Tall glass sample tubes have to stand upright in a workstation's deck, where a robot and people take them out. Each needs a seat that lets no liquid through. Datum: the deck's top surface.

- Tube: 22 mm outside, 200 long, with a flat base rounded at 4 mm. At least 130 mm must stand above the deck for the gripper.
- The deck is 9.5 mm thick, of steel on aluminium. Its hole can be cut to suit, up to 32 mm.
- Seats are 59 mm apart. A beam's face is 50 mm from the row's centre line, and 100 mm is free under the deck.
- A spill on the deck may lie 1 mm deep and must not run in.
- The tube's mouth may lean off centre by 4 mm at most.
- Water, reagents, 70% ethanol. 240 a year.

Depth keeps the tube upright, and the gripper limits it. I sink the tube 55 mm, which leaves 145 above the deck. The bore is 23 mm, half a millimetre of play all round, so the mouth can stray by about 3 mm.

The well is a closed cup: a 30 mm body with a 3.5 mm wall and a 4 mm floor, so a broken tube drains into it, or over its lip onto the deck, and not into the cabinet. A flange, 35 mm across and 2 mm high, rests on the deck, covers the edge of the hole, gives the sealing adhesive a bed and stands above a 1 mm spill. A 0.8 mm chamfer leads the glass in.

It is turned from PVC bar, which stands water and ethanol and is softer on glass than metal. At 240 a year a mould wouldn't pay.

CAD program (OpenSCAD, mm):

```openscad
// Tube well.

$fn = 96;

WELL_D = 30;
WELL_SINK = 55;
SAMPLE_D = 22;
RIM_H = 2;
CHAMFER = 0.8;
eps = 0.01;

module rod(d, z0, z1) {
    translate([0, 0, z0])
        cylinder(d = d, h = z1 - z0);
}

module well() {
    bore_r = (SAMPLE_D + 1) / 2;

    difference() {
        union() {
            rod(WELL_D + 5, 0, RIM_H);
            rod(WELL_D, -WELL_SINK - 4, eps);
        }
        rod(2 * bore_r, -WELL_SINK, RIM_H + eps);

        // chamfered mouth
        translate([0, 0, RIM_H - CHAMFER - eps])
            cylinder(r1 = bore_r - eps, r2 = bore_r + CHAMFER + eps, h = CHAMFER + 2 * eps);
    }
}

well();
```
